- Purpose: a fixed sight mark on a welding robot's shoulder, by which a fitter sees roughly where the swinging arm stands before setting its encoder.
- It lies on a milled pad, 36 mm wide, on top of the shoulder. Datum: the midpoint between two M3 threads, 16 mm apart across the pad. The pad runs from 11 mm behind them to 7 mm in front.
- In front of the pad, from 10 to 34 mm, lies a reducer flange whose top is 1 mm below the pad's level.
- The arm sweeps past beyond 41 mm.
- The mark must be readable from above and lie on the centreline, close to the arm.
- No load; welding dust and spatter.
- 400 a year.

The mark has to reach from the pad toward the arm, over a flange that is only 1 mm lower. A flat plate does that without a bend. I make it 30 mm wide and run it from 7 mm behind the screws to 25 mm in front, so it stays 16 mm short of the arm's sweep.

The mark itself is a V in the front edge, 4 mm wide and 3 mm deep to its sharp corners, on the centreline. Being cut rather than printed, it survives spatter and wiping.

The V alone shows nothing: it has to be read against a mark on the arm, and the arm as drawn bears none. Until it does, the plate is of no use. So I ask the arm's designer for a line, 1 mm wide and 30 mm long, scribed and painted on the side that faces the plate. It runs along the arm's centreline, from 118 to 148 mm off the level axis on which the arm swings. There it starts level with the plate's top and stands opposite the V when the arm is upright, at its zero.

Steel sheet of 2 mm is stiff enough for an 18 mm overhang that carries nothing. Laser cutting makes outline, notch and both 3.4 mm screw holes in one pass, so the V's position to the holes needs no second set-up. The corners have 0.5 mm radii, the V's too, which leaves it 2.6 mm deep. The plate is deburred and blackened, which sets it off from the painted casting.

The part in CadQuery (millimetres):

```python
"""J2 index plate. The origin lies on the upright axis about which the shoulder turns, level with the plate's underside. The brief's datum is at (185, -75, 0), and the arm lies toward -y."""

import cadquery as cq

SHOULDER_OFFSET = 185
CLEARANCE = {3: 3.4, 4: 4.5, 5: 5.5, 6: 6.6, 8: 9, 10: 11, 12: 13.5, 16: 18}

J2_INDEX_HALF = 15
J2_INDEX_SCREWS = [(SHOULDER_OFFSET - 8, -75), (SHOULDER_OFFSET + 8, -75)]
J2_INDEX_PLATE = [(SHOULDER_OFFSET + x, y) for x, y in ((-J2_INDEX_HALF, -68), (-J2_INDEX_HALF, -100), (-2, -100), (0, -97), (2, -100), (J2_INDEX_HALF, -100), (J2_INDEX_HALF, -68))]
thickness = 2

piece = (
    cq.Workplane("XY")
    .polyline(J2_INDEX_PLATE)
    .close()
    .extrude(thickness)
    .edges("|Z")
    .fillet(0.5)
)
holes = cq.Workplane("XY").pushPoints(J2_INDEX_SCREWS).circle(CLEARANCE[3] / 2).extrude(thickness)

result = piece.cut(holes)
```
